Two side plates hold the nose camera of a quadcopter, which is 19 mm wide, and let it be set by hand from level to 40 degrees up. Each stands between a 3 mm deck and a 2 mm top plate, 35 mm apart. From the camera's pivot, the deck's slot is centred 17 mm behind and 15.5 mm below, and the top plate's slot 7.3 mm behind and 19.5 mm above; both are 6.75 x 2.75 mm, with corners cut out to a 1.3 mm radius so that square tabs go in. The camera has M2 threads at the pivot and 5.5 mm below it. Its lens sweeps 14.6 mm ahead of the pivot and should be shielded from a 50 N knock. With 10,000 aircraft a year, that makes 20,000 plates.

The two plates already clamp whatever stands between them, so the cheek needs no screws of its own. It has one tab at the top and one at the bottom, 6.5 mm long and as deep as each plate is thick. Round reliefs at their roots let the edges sit flat. They leave 5.7 x 2.5 mm of tab, which sees under 4 MPa of shear if it takes the whole 50 N.

The pivot is a 2.2 mm hole. Below it a curved slot of 5.5 mm radius guides the second screw. The slot's ends stop the tilt at 0 and 40 degrees, and the screws' friction holds it.

The front edge reaches about 15.4 mm ahead of the pivot, which covers the lens at every tilt. Lower down the edge slopes back, and the outline's front corner sets where. It is 10 mm above the deck: at 14 mm, the lens's bottom rim would stand 0.6 mm out of the edge at level, open to a knock from below. At 10 mm the edge passes the rim by 1.4 mm. Two slots above the pivot let air in.

It is routed from 2.5 mm 7075-T6 with a 2 mm cutter, which fits the reliefs and the curved slot.

CAD program (FreeCAD, mm):

```python
"""Cheek, seen from the side: x runs toward the tail, y up from the deck's top face. The camera's pivot is at (-97, 15.5)."""

import math
import FreeCAD as App
import Part
from FreeCAD import Vector

M2_CLEAR = 2.2
FOOT_T = 10
ARM_T = 7
DECK_T = 3
TOP_T = 2
CHEEK_T = 2.5
POST_H = 35
ARM_Z = FOOT_T
ARM_TOP = ARM_Z + ARM_T
DECK_TOP = ARM_TOP + DECK_T
CHEEK = [(-104, 0, 0.5), (-69, 0, 0.5), (-69, 4, 2), (-81, 11, 6), (-84, 22, 6), (-79, 31, 3), (-79, POST_H, 0.5), (-100, POST_H, 1), (-112, 30, 3), (-112.5, 10, 8)]  # the last corner is low enough to cover the lens's bottom rim at level
CHEEK_VENTS, CHEEK_VENT = [(-97, 23), (-97, 28.5)], (9, 2.4)
TAB_L = 6.5
TOP_TAB_Y = -89.7
DECK_TAB_Y = -80
TAB_RELIEF_R = 1.1
TAB_RELIEF_IN = 0.7
CAMERA_AT = (0, -97, 35.5)
CAMERA_MOST_TILT = 40
TILT_SCREW = 5.5  # a second screw under each pivot runs in a curved slot


def outline(corners):
    """A face with straight sides and an arc at each corner."""
    arcs = []
    for before, (x, y, radius), after in zip(corners[-1:] + corners[:-1], corners, corners[1:] + corners[:1]):
        at = Vector(x, y, 0)
        back = (Vector(before[0], before[1], 0) - at).normalize()
        on = (Vector(after[0], after[1], 0) - at).normalize()
        half = back.getAngle(on) / 2
        middle = at + (back + on).normalize() * (radius / math.sin(half) - radius)
        arcs.append((at + back * (radius / math.tan(half)), middle, at + on * (radius / math.tan(half))))
    edges = []
    for arc, following in zip(arcs, arcs[1:] + arcs[:1]):
        edges.append(Part.Arc(*arc).toShape())
        edges.append(Part.LineSegment(arc[2], following[0]).toShape())
    return Part.Face(Part.Wire(edges))


def polar(centre, radius, angle):
    """The point at a radius and an angle in degrees from a centre."""
    a = math.radians(angle)
    return centre + Vector(radius * math.cos(a), radius * math.sin(a), 0)


def slot(x, y, length, width):
    """A straight slot along x, by its overall length."""
    r = width / 2
    half = length / 2 - r
    a, b = Vector(x + half, y - r, 0), Vector(x + half, y + r, 0)
    c, d = Vector(x - half, y + r, 0), Vector(x - half, y - r, 0)
    return Part.Face(Part.Wire([
        Part.Arc(a, Vector(x + length / 2, y, 0), b).toShape(),
        Part.LineSegment(b, c).toShape(),
        Part.Arc(c, Vector(x - length / 2, y, 0), d).toShape(),
        Part.LineSegment(d, a).toShape(),
    ]))


def arc_slot(centre, radius, start, size, width):
    """A slot along an arc, with round ends centred on the arc's ends."""
    r = width / 2
    end, middle = start + size, start + size / 2
    a, b = polar(centre, radius + r, start), polar(centre, radius + r, end)
    c, d = polar(centre, radius - r, end), polar(centre, radius - r, start)
    return Part.Face(Part.Wire([
        Part.Arc(a, polar(centre, radius + r, middle), b).toShape(),
        Part.Arc(b, polar(polar(centre, radius, end), r, end + 90), c).toShape(),
        Part.Arc(c, polar(centre, radius - r, middle), d).toShape(),
        Part.Arc(d, polar(polar(centre, radius, start), r, start - 90), a).toShape(),
    ]))


pivot = Vector(CAMERA_AT[1], CAMERA_AT[2] - DECK_TOP, 0)
through = Vector(0, 0, CHEEK_T)

tabs, cuts = [], []
for y, root, out in [(TOP_TAB_Y, POST_H, TOP_T), (DECK_TAB_Y, 0, -DECK_T)]:
    tabs.append(Part.makeBox(TAB_L, abs(out), CHEEK_T, Vector(y - TAB_L / 2, min(root, root + out), 0)))
    for side in (1, -1):
        relief = Part.makeCylinder(TAB_RELIEF_R, CHEEK_T)
        # the cylinder's seam faces away from the tab
        relief.Placement = App.Placement(
            Vector(y + side * (TAB_L / 2 + TAB_RELIEF_IN), root + math.copysign(TAB_RELIEF_IN, out), 0),
            App.Rotation(Vector(0, 0, 1), 90 - 90 * side))
        cuts.append(relief)
for x, y in CHEEK_VENTS:
    cuts.append(slot(x, y, *CHEEK_VENT).extrude(through))
cuts.append(arc_slot(pivot, TILT_SCREW, -90 - CAMERA_MOST_TILT + 1, CAMERA_MOST_TILT - 2, M2_CLEAR).extrude(through))
cuts.append(Part.makeCylinder(M2_CLEAR / 2, CHEEK_T, pivot))

cheek = outline(CHEEK).extrude(through).multiFuse(tabs).removeSplitter()
cheek = cheek.cut(cuts).removeSplitter()

result = cheek.translated(Vector(0, 0, -CHEEK_T / 2))
Part.show(result)
```
